- Long rear member of the welded base of a lifting table for dogs. Datum: middle of its length and height, x to the right.
- The base is 1,206 mm long overall; a 4 mm bar closes each end. The base sides are 50 mm high.
- A 28 mm pivot sleeve passes right through at x = 548, 2 mm below mid-height.
- A 20 mm roller axle must go in and out from behind at x = -163, also 2 mm below mid-height.
- A keeper plate on the rear face needs an M5 thread 48 mm from the pivot, toward the middle, at pivot height.
- The inner face carries a roller track. Feet stand near both ends, 1,196 mm apart.
- Load: half of a 150 kg dog and 60 kg of table, 1,030 N, at worst near mid-length.
- Wet floor, disinfectant. 1,500 a year.

This is a beam on two feet with a few holes through it. Taking the whole 1,030 N at mid-span gives 1,030 x 1,196 / 4 = 308 N·m. Box tube 25 x 50 x 3 has a section modulus of about 4,700 mm³, so it sees some 65 MPa, which is easy for S355. The 3 mm wall also gives the M5 keeper screw nearly four threads, so no insert is needed.

The tube is sawn square to 1,198 mm, which leaves room for the two end bars. All holes are drilled in a jig: 28.2 mm through both walls for the sleeve, 21 mm through both for the axle, and the M5 in the rear wall only. The axle hole sits close to mid-height, where bending stress is lowest. Powder coating follows once the base is welded.

CAD program (CadQuery, mm):

```python
"""Rear rail."""

from math import cos, radians
import cadquery as cq

BASE_TUBE = (25, 50, 3)
BASE_L = 1206
END_T = 4
ANGLE, PIVOT_X, PIVOT_DROP = 51, 548, 2  # the drop sets the pivot and axle holes below mid-height
LOWER = 565
SLEEVE_HOLE = 28.2
KEEPER_L = 48
KEEPER_SCREW = 5
AXLE_WAY = 21
FOOT_ROLL_X = PIVOT_X - 2 * LOWER * cos(radians(ANGLE))

length = BASE_L - 2 * END_T
w, h, wall = BASE_TUBE

bore = cq.Workplane("XY").box(length, w - 2 * wall, h - 2 * wall).edges("|X").fillet(1)
rail = cq.Workplane("XY").box(length, w, h).edges("|X").fillet(wall + 1).cut(bore)

front = cq.Workplane("XZ", origin=(0, -w / 2, 0))
rear = cq.Workplane("ZX", origin=(0, w / 2, 0))

result = (
    rail
    .copyWorkplane(front)
    .pushPoints([(PIVOT_X, -PIVOT_DROP)])
    .hole(SLEEVE_HOLE)
    .copyWorkplane(front)
    .pushPoints([(FOOT_ROLL_X, -PIVOT_DROP)])
    .hole(AXLE_WAY)
    .copyWorkplane(rear)
    .pushPoints([(-PIVOT_DROP, PIVOT_X - KEEPER_L)])
    .hole(KEEPER_SCREW, wall + 4)
)
```
